The front end of a 28 mm stepper whose rotor drives a lead screw directly. Heights are from the stator's end face, outward.
- Stator: 28 mm square, honed bore 16.12 mm. The rotor turns in it with a 0.06 mm air gap and ends 1.6 mm inside the face. Four pegs, 1.02 mm diameter and 0.25 mm high, stand on the face at 14.7 mm radius, the first at 33°.
- Winding: fills an octagon 24.5 mm across flats, up to 4 mm high, around an opening 17.9 mm across.
- Bearing: outside diameter 14 mm, from 0.5 to 4.5 mm, bonded. It passes 39 N of thrust either way. A 7.8 mm shaft nose runs out to 8.5 mm.
- Outer face: NEMA 11 flange, pilot 22 x 2 mm, four M2.5 threads on a 23 mm square, with screws entering 2.7 mm.
- Four M2.5 tie screws come through the stator on the same square and enter 3.3 mm.
- 5,000 a year for this product; the motor range uses it too.

A thin shell with a boss inside suits die casting, and a shared motor range pays for the die. A380 is cast with 0.3 mm of stock where accuracy counts, painted, then turned from both sides, so that the fits stay free of paint.

The air gap rules the shape. The bearing boss runs 1.3 mm into the stator's bore as a 16.10 mm register, and the bearing's 14.02 mm pocket is cut in the same chucking. The boss still clears the rotor by 0.3 mm.

The pocket's floor at 4.5 mm takes outward thrust on a ring about 1.5 mm wide, around an 11 mm shaft hole. Inward thrust goes through the bond.

The cap is 6.5 mm long plus the pilot. Four M2.5 holes, tapped right through, serve both sets of screws: 3.3 mm from behind and 2.7 mm from the front, with 0.5 mm between the tips. The chamber leaves walls of about 1.3 mm at the seat and is drafted 4° for the die. The seat still needs four recesses, 0.5 mm deep, for the stator's pegs, which otherwise hold it 0.25 mm off.

The part in FreeCAD (millimetres):

```python
"""Motor front cap. NEMA 11 flange. Its four tapped holes take the motor's mounting screws from the front and the tie screws from behind."""

import FreeCAD as App
import Part
from FreeCAD import Vector
from math import cos, radians, sin, tan

M25 = 2.5
LEAD_IN = 0.3  # chamfer of seats and spigots
FRONT_BEARING = (8, 14, 4)  # MR148ZZ
SEAT_PLAY = 0.02  # on the diameter, for the bond; only the front bearing sits in this cap
FRONT_SEAT_D = FRONT_BEARING[1] + SEAT_PLAY
MOTOR_W, MOTOR_R, MOTOR_HOLE_SQUARE, PILOT_D, PILOT_H = 28, 3, 23, 22, 2
CAP_L = 6.5
FRONT_HOLE_D = 11
CAP_EDGE_R = 0.5
CAP_ROOM = 12.7
FRONT_FLOOR = 1.8
CAP_FILLET = 0.8
REGISTER_H, REGISTER_PLAY = 1.3, 0.02  # the bearing boss centres in the stator's honed bore
CAST_STOCK, DRAFT_OUT, DRAFT_IN = 0.3, 3, 4
LOCKS = 4
STATOR_LOCK = (14.7, 33)
LOCK_RECESS_D, LOCK_RECESS_DEPTH = 1.5, 0.5
ROTOR_D = 16
AIR_GAP = 0.06
POLES = 8
FRONT_POCKET = 4.5
STATOR_BORE = ROTOR_D + 2 * AIR_GAP
REGISTER_D = STATOR_BORE - REGISTER_PLAY
MOTOR_HOLES = [(x * MOTOR_HOLE_SQUARE / 2, y * MOTOR_HOLE_SQUARE / 2) for x, y in ((1, 1), (-1, 1), (-1, -1), (1, -1))]


def polar(radius, angle):
    return radius * cos(radians(angle)), radius * sin(radians(angle))


def turned(outline):
    """A solid of revolution about z, from (radius, z) corners."""
    points = [Vector(r, 0, z) for r, z in outline]
    section = Part.Face(Part.makePolygon(points + points[:1]))
    return section.revolve(Vector(0, 0, 0), Vector(0, 0, 1), 360)


def rounded_polygon(sides, apothem, corner_r, z):
    """A regular polygon with rounded corners and a flat across +x."""
    step = 360 / sides
    corners = []
    for k in range(sides):
        middle = (k + 0.5) * step
        centre = Vector(*polar((apothem - corner_r) / cos(radians(step / 2)), middle), z)
        corners.append([centre + Vector(*polar(corner_r, a), 0) for a in (k * step, middle, (k + 1) * step)])
    edges = []
    for k, corner in enumerate(corners):
        edges.append(Part.Arc(*corner).toShape())
        edges.append(Part.LineSegment(corner[2], corners[(k + 1) % sides][0]).toShape())
    return Part.Wire(edges)


def drafted_prism(sides, apothem, corner_r, z, height, draft):
    """A rounded polygon raised from z, narrowing by the draft angle."""
    inset = height * tan(radians(draft))
    return Part.makeLoft([rounded_polygon(sides, apothem, corner_r, z),
                          rounded_polygon(sides, apothem - inset, corner_r - inset, z + height)], True, True)


def edges_at(shape, z):
    return [e for e in shape.Edges if abs(e.CenterOfMass.z - z) < 0.01]


def lock_places(radius, angle):
    return [polar(radius, angle + k * 360 / LOCKS) for k in range(LOCKS)]


def cap_outside(length):
    return drafted_prism(4, MOTOR_W / 2, MOTOR_R, -CAST_STOCK, length + CAST_STOCK, DRAFT_OUT)


def cap_casting(length, floor_z, pocket_z, bearing):
    """The shell of a cap as die-cast, with stock on the seat, the register and the bearing pocket."""
    boss_end, slope = -REGISTER_H - CAST_STOCK, tan(radians(DRAFT_IN))
    boss_r, pocket_r = STATOR_BORE / 2 + CAST_STOCK - 0.05, bearing[1] / 2 - CAST_STOCK + 0.05
    room = drafted_prism(POLES, CAP_ROOM, 2 * CAP_FILLET, -CAST_STOCK, floor_z + CAST_STOCK, DRAFT_IN)
    boss = turned([(0, boss_end), (boss_r, boss_end), (boss_r + (floor_z - boss_end) * slope, floor_z), (0, floor_z)])
    casting = cap_outside(length).cut(room).fuse(boss).removeSplitter()
    casting = casting.makeFillet(CAP_FILLET, edges_at(casting, floor_z))
    pocket = turned([(0, boss_end), (pocket_r, boss_end), (pocket_r - (pocket_z - boss_end) * slope, pocket_z - CAST_STOCK),
                     (0, pocket_z - CAST_STOCK)])
    return casting.cut(pocket)


def cored_shaft_hole(d, start, end):
    return turned([(0, start), (d / 2, start), (d / 2 + (end - start) * tan(radians(DRAFT_IN)), end), (0, end)])


def cap_seat_cut(pocket_d, pocket_z):
    """What the lathe takes from the stator's side, in one chucking: seat, register and the bearing's pocket."""
    register_r, pocket_r, clear = REGISTER_D / 2, pocket_d / 2, -2 * REGISTER_H
    return turned([(0, clear), (MOTOR_W, clear), (MOTOR_W, 0), (register_r, 0), (register_r, LEAD_IN - REGISTER_H),
                   (register_r - LEAD_IN, -REGISTER_H), (pocket_r + LEAD_IN, -REGISTER_H), (pocket_r, LEAD_IN - REGISTER_H),
                   (pocket_r, pocket_z), (0, pocket_z)])


def front_cap_casting():
    face_z = CAP_L + CAST_STOCK
    casting = cap_casting(face_z, CAP_L - FRONT_FLOOR, FRONT_POCKET, FRONT_BEARING)
    casting = casting.makeFillet(CAP_EDGE_R + CAST_STOCK, edges_at(casting, face_z))
    cast_r = PILOT_D / 2 + CAST_STOCK + 0.1
    pilot = Part.makeCone(cast_r, cast_r - PILOT_H * tan(radians(DRAFT_IN)), PILOT_H, Vector(0, 0, face_z))
    casting = casting.fuse(pilot).removeSplitter()
    # the pilot's foot is the only full circle at this height
    casting = casting.makeFillet(0.6, [e for e in edges_at(casting, face_z) if len(e.Vertexes) == 1])
    return casting.cut(cored_shaft_hole(FRONT_HOLE_D, FRONT_POCKET - CAST_STOCK, face_z + PILOT_H))


pilot_r, top = PILOT_D / 2, CAP_L + PILOT_H
cap = front_cap_casting()
cap = cap.cut(cap_seat_cut(FRONT_SEAT_D, FRONT_POCKET))
cap = cap.cut(turned([(0, top), (pilot_r - LEAD_IN, top), (pilot_r, top - LEAD_IN), (pilot_r, CAP_L), (MOTOR_W, CAP_L),
                      (MOTOR_W, top + 1), (0, top + 1)]))
for x, y in MOTOR_HOLES:
    cap = cap.cut(Part.makeCylinder(M25 / 2, top + 2, Vector(x, y, -1)))
for x, y in lock_places(*STATOR_LOCK):
    cap = cap.cut(Part.makeCylinder(LOCK_RECESS_D / 2, 2 * LOCK_RECESS_DEPTH, Vector(x, y, -LOCK_RECESS_DEPTH)))

result = cap.removeSplitter()
Part.show(result)
```
